When a glass lifter's tilting head reaches upright, a cam on it must open a limit switch. Design the cam. Datum: the tilt axis, with the head upright; u toward the operator, z up.

- Mounting: the side edge of a 12 mm plate, from u = -50 to -38, with M5 threads at u = -44, z = -14 and 14.
- Switch: a 10 mm roller, 5 mm wide, on a vertical plunger at u = -20. It spans 0.5 to 5.5 mm out from the plate's side edge. Its centre rests at z = 18. The contact opens after 2 mm of upward travel, and the plunger bottoms at 6 mm. The switch's body begins at z = 30.
- Motion: tilting away from upright moves the glass side (negative u) down. A hard stop lies 1 degree past upright.
- The switch must open before that stop at every setting, and the fitter must be able to adjust it.
- 40 a year; damp and dust.

Only about a degree separates upright from the hard stop, so the roller has to rise quickly. A level face under it would lift 0.35 mm per degree. A flank that slopes 30 degrees down toward the operator lifts 0.56 mm, and the switching point becomes sharper.

At upright the flank presses the plunger 2.8 mm. The contact has then been open for 1.4 degrees, and 3.2 mm remain before the plunger bottoms. The tip reaches z = 22, clear of the switch's body.

Two upright slots, 7.5 x 5.5 mm, let the fitter move the cam 1.25 mm either way on its M5 screws. At the lowest setting the contact still opens about 0.8 degrees past upright, just before the stop.

The forces are only those of a switch spring, so 5 mm S235 is ample, and it matches the roller's width. Laser cutting makes outline and slots together; tumbling smooths the flank and zinc protects it.

The part in CadQuery (millimetres):

```python
"""Upright cam, drawn flat from the tilt axis: x is the brief's u, y is its z, and the thickness runs along the program's z."""

import math
import cadquery as cq

CLEAR = {3: 3.4, 4: 4.5, 5: 5.5, 6: 6.6, 8: 9, 10: 11}


def polar(r, angle):
    return r * math.cos(math.radians(angle)), r * math.sin(math.radians(angle))


hinge_depth = 170
head_back = 120
head_t = 12
head_face = head_back + head_t - hinge_depth
cam_screws, cam_t = [(head_face - head_t / 2, y) for y in (-14, 14)], 5
roller_r, roller_z, switch_offset = 5, 18, 20  # the switch stands on the glass side of the tilt axis, where the cam lifts its roller 0.56 a degree
switch_trip = 2
switch_press = switch_trip + 0.8  # with the head upright
cam_slope, cam_slot = 30, (7.5, CLEAR[5])


def cam_flank(along):
    """A point of the upright cam's flank, that far down from where the roller touches."""
    (u, z), (du, dz) = polar(roller_r, 90 - cam_slope), polar(along, -cam_slope)
    return du - u - switch_offset, dz - z + roller_z + switch_press


cam_tip, cam_heel, cam_back = cam_flank(-11), cam_flank(8), head_face - head_t - 1
cam_foot = [(cam_back, cam_tip[1], 2), (cam_back, -cam_tip[1], 2)]
upright_cam_outline = cam_foot + [(head_face + 2, -cam_tip[1], 3), (*cam_heel, 2), (*cam_tip, 2)]

piece = cq.Workplane("XY").polyline([(x, y) for x, y, _ in upright_cam_outline]).close().extrude(cam_t)
for x, y, radius in upright_cam_outline:
    piece = piece.edges(cq.selectors.NearestToPointSelector((x, y, cam_t / 2))).fillet(radius)

result = piece.pushPoints(cam_screws).slot2D(*cam_slot, angle=90).cutThruAll()
```
